A mopping robot turns two round pads on its underside. Each pad needs a holder that the owner can pull off by hand; 60,000 a year.

Heights in mm from the floor, with the pad down:
- Pad: felt ring, 116 across, 20 hole, 5 thick. It clings to hook tape stuck on the holder.
- Spindle above: hexagon socket, 6.3 across flats, from 8 up to 22. A magnet, 4 across, has its face at 22.
- The gearbox's round boss, 17.6 across, is at 17.6, and the holder rises 8 when the pad is lifted.
- Water drips down at a radius of 32 and must reach the pad. The right pad also swings out by up to 47°, which takes the drip out to a radius of 58.
- Pressure 2 N; 170 rpm; 0.2 N m rated, 0.6 at stall.
- Always wet, washed after each run.

The holder spreads 2 N over the pad, takes torque from the spindle and lets water through. ABS suits the wet, and a two-part injection mould makes the whole shape.

A disc 110 mm across and 1.8 thick backs the pad, whose soft edge stands out 3 mm all round. Six ribs stiffen it. They end at height 8, so they stop 1.6 below the gearbox when lifted. Between them are six windows from radius 20 to 42, which pass under the drip at 32. Once the right pad has swung out by 17°, the drip is past 42 and lands on the solid rim or the pad's very edge, so the water pump must pause until the pad is back.

The stem is a hexagon of 6 mm, loose enough in its socket to slip out. At a stall of 0.6 N m its root sees about 16 MPa. In its top sits a small steel screw, with its head just short of the magnet. It must be of a magnetic stainless steel such as 410: plain steel would rust in the wet, and the magnet would hardly hold A2. That head is what the magnet holds, so the pad comes off with a pull and no catch can wear. A bore from below thins the stem's root.

The part in build123d (millimetres):

```python
"""Mop holder."""

from math import cos, pi, radians, sin, tan
from build123d import *

def polar(radius, angle, origin=(0, 0)):
    return (origin[0] + radius * cos(radians(angle)), origin[1] + radius * sin(radians(angle)))


DRAFT = 0.6
PILOT = {2.2: 1.85, 2.9: 2.4}  # for thread-forming screws, at the mouth
PAD_D = 116
PAD_T = 5
SPINDLE_D = 10
SPINDLE_FOOT = 8
SPINDLE_SHOULDER = 26
PLANES = {"X": Plane.YZ, "Y": Plane.XZ, "Z": Plane.XY}


def disc(d, at=(0, 0)):
    return Face(Wire.make_circle(d / 2, Plane((*at, 0))))


def discs(d, places):
    return [disc(d, at) for at in places]


def outline(*corners):
    """A polygon through (x, y), or (x, y, radius) where the corner is rounded."""
    points, runs = [Vector(c[0], c[1]) for c in corners], []
    for k, (here, corner) in enumerate(zip(points, corners)):
        radius = corner[2] if len(corner) > 2 else 0
        back, on = (points[k - 1] - here).normalized(), (points[(k + 1) % len(points)] - here).normalized()
        half = radians(back.get_angle(on)) / 2
        reach = radius / tan(half)
        runs.append([here + back * reach, here + (back + on).normalized() * (radius / sin(half) - radius), here + on * reach] if radius else [here])
    edges = []
    for run, after in zip(runs, runs[1:] + runs[:1]):
        if len(run) == 3:
            edges.append(Edge.make_three_point_arc(*run))
        if (run[-1] - after[0]).length > 1e-6:
            edges.append(Edge.make_line(run[-1], after[0]))
    face = Face(Wire(edges))
    return face if face.normal_at().Z > 0 else -face


def rect(x0, x1, y0, y1, radius=0, grow=0):
    x0, x1, y0, y1 = min(x0, x1) - grow, max(x0, x1) + grow, min(y0, y1) - grow, max(y0, y1) + grow
    return outline((x0, y0, radius), (x1, y0, radius), (x1, y1, radius), (x0, y1, radius))


def sector(r0, r1, a0, a1, at=(0, 0)):
    inner, outer = ([polar(r, a, at) for a in (a0, (a0 + a1) / 2, a1)] for r in (r0, r1))
    return Face(Wire([Edge.make_three_point_arc(*outer), Edge.make_line(outer[2], inner[2]), Edge.make_three_point_arc(*inner[::-1]), Edge.make_line(inner[0], outer[0])]))


def hexagon_corners(flats):
    return [polar(flats / 2 / cos(pi / 6), 30 + 60 * k) for k in range(6)]


def hexagon(flats):
    return outline(*hexagon_corners(flats))


def turned(sketch, angle, at=(0, 0)):
    return Pos(*at) * Rot(0, 0, angle) * sketch


def prism(sketch, start, end, draft=DRAFT, axis="Z"):
    """Extrusions along an axis, true to the sketch at start and narrower toward end; a negative draft widens them."""
    way = -1 if axis == "Y" else 1
    plane = PLANES[axis].offset(way * start)
    run, solids = plane.z_dir * way * (end - start), []
    for face in [f for part in (sketch if isinstance(sketch, list) else [sketch]) for f in part.faces()]:
        solid = Solid.extrude(plane * face, run)
        sides = [f for f in solid.faces() if abs(f.normal_at().dot(plane.z_dir)) < 0.5]
        solids.append(solid.draft(sides, Plane(plane.origin, z_dir=run.normalized()), draft) if draft else solid)
    return solids


def pad(sketch, start, end, draft=DRAFT, axis="Z"):
    add(prism(sketch, start, end, draft, axis))


def pocket(sketch, start, end, draft=DRAFT, axis="Z"):
    add(prism(sketch, start, end, draft, axis), mode=Mode.SUBTRACT)


def pilots(places, mouth, bottom, screw=2.9, axis="Z"):
    """Pilot holes with a lead-in."""
    pocket(discs(PILOT[screw], places), mouth, bottom, 0.51, axis)
    pocket(discs(screw + 0.1, places), mouth, mouth + (0.4 if bottom > mouth else -0.4), 35, axis)


with BuildPart() as part:
    pad(disc(PAD_D - 6), PAD_T, PAD_T + 1.8)
    pad([turned(rect(4, PAD_D / 2 - 8, -0.6, 0.6), 60 * k) for k in range(6)], PAD_T + 1.8, SPINDLE_FOOT)
    pad(disc(SPINDLE_D + 1), PAD_T + 1.8, SPINDLE_FOOT)
    pad(hexagon(6), SPINDLE_FOOT, SPINDLE_SHOULDER - 5.9)
    pilots([(0, 0)], SPINDLE_SHOULDER - 5.9, SPINDLE_FOOT + 2, 2.2)
    pocket(disc(3), PAD_T, SPINDLE_FOOT + 0.5, 1)
    pocket([turned(sector(20, 42, 12, 48), 60 * k) for k in range(6)], PAD_T, PAD_T + 1.8, 0)  # water reaches the pad here

result = part.part
```
